A spraying drone stands on two side frames, one left and one right. Design the frame for one side; 600 are needed a year.

Datum: the aircraft's centre at floor level; x sideways, y lengthwise, z up.

- Two clamps hold it. Their bores are 20.2 mm, run along x, and reach from x = 92 to 128 at y = ±162, z = 291.
- Two rubber cushions, each 70 mm long with a 20 mm round saddle, are bonded under it at x = 305, y = ±210. The saddle's axis is at z = 33 and runs along y.
- The tank fills x up to 165, y within ±145, z from 203 to 295. Stay clear of it.
- A hard landing pushes up with 200 N at each cushion, without lasting bend.
- It is wetted with pesticide and fertiliser and scraped on stony ground.

Clamps and saddles both want a 20 mm round, so one continuous tube can be stub, leg, skid, leg and stub. That leaves no joint to crack or trap liquid.

The tube itself still could: with its ends open at x = 90, pesticide or wash water that gets in runs down to the skid, which has no drain, and corrodes the bare inside. So each end is shut by a plastic plug for the 17.6 mm bore, glued in with sealant after coating. Its head is no wider than 20 mm, so that it passes through the clamp.

The worst place is the clamp's outer edge: 200 N x 177 mm = 35 N·m, with 10 N·m of twist from the cushion's 48 mm offset. A 20 x 1.2 mm tube has a section modulus of 314 mm³, so the stress is about 116 MPa. Aluminium 6061-T6 yields near 240 MPa.

All four bends have a 55 mm centreline radius, 2.75 diameters, so one tool set makes them. The thin wall needs a mandrel. The tube is bent in the softer T4 temper, then aged to T6 and powder coated against the chemicals.

Each stub stays straight to about x = 165, well past the clamp. The skid is straight to y = ±254, so the cushions, which end at ±245, sit on straight tube.

The model, in build123d:

```python
"""Landing frame."""

from build123d import *

LEG_D, LEG_BEND_R = 20, 55
LEG_WALL = 1.2
STUB_X, STUB_Y, STUB_Z = 90, 162, 291  # inner end of a stub; a plastic plug is glued in after coating
KNEE_X = 206
SKID_X, SKID_Y = 305, 362  # where the lines of leg and skid meet
PAD_STROKE = 14
PAD_WALL = 4.5
PAD_T = PAD_STROKE + 2 * PAD_WALL
SKID_Z = PAD_T + LEG_D / 2
LEG_PATH = [(STUB_X, -STUB_Y, STUB_Z), (KNEE_X, -STUB_Y, STUB_Z), (SKID_X, -SKID_Y, SKID_Z),
            (SKID_X, SKID_Y, SKID_Z), (KNEE_X, STUB_Y, STUB_Z), (STUB_X, STUB_Y, STUB_Z)]

with BuildPart() as frame:
    with BuildLine() as path:
        FilletPolyline(*LEG_PATH, radius=LEG_BEND_R)
    with BuildSketch(Plane(origin=LEG_PATH[0], z_dir=(1, 0, 0))):
        Circle(LEG_D / 2)
        Circle(LEG_D / 2 - LEG_WALL, mode=Mode.SUBTRACT)
    sweep(path=path.wire())

result = frame.part
```
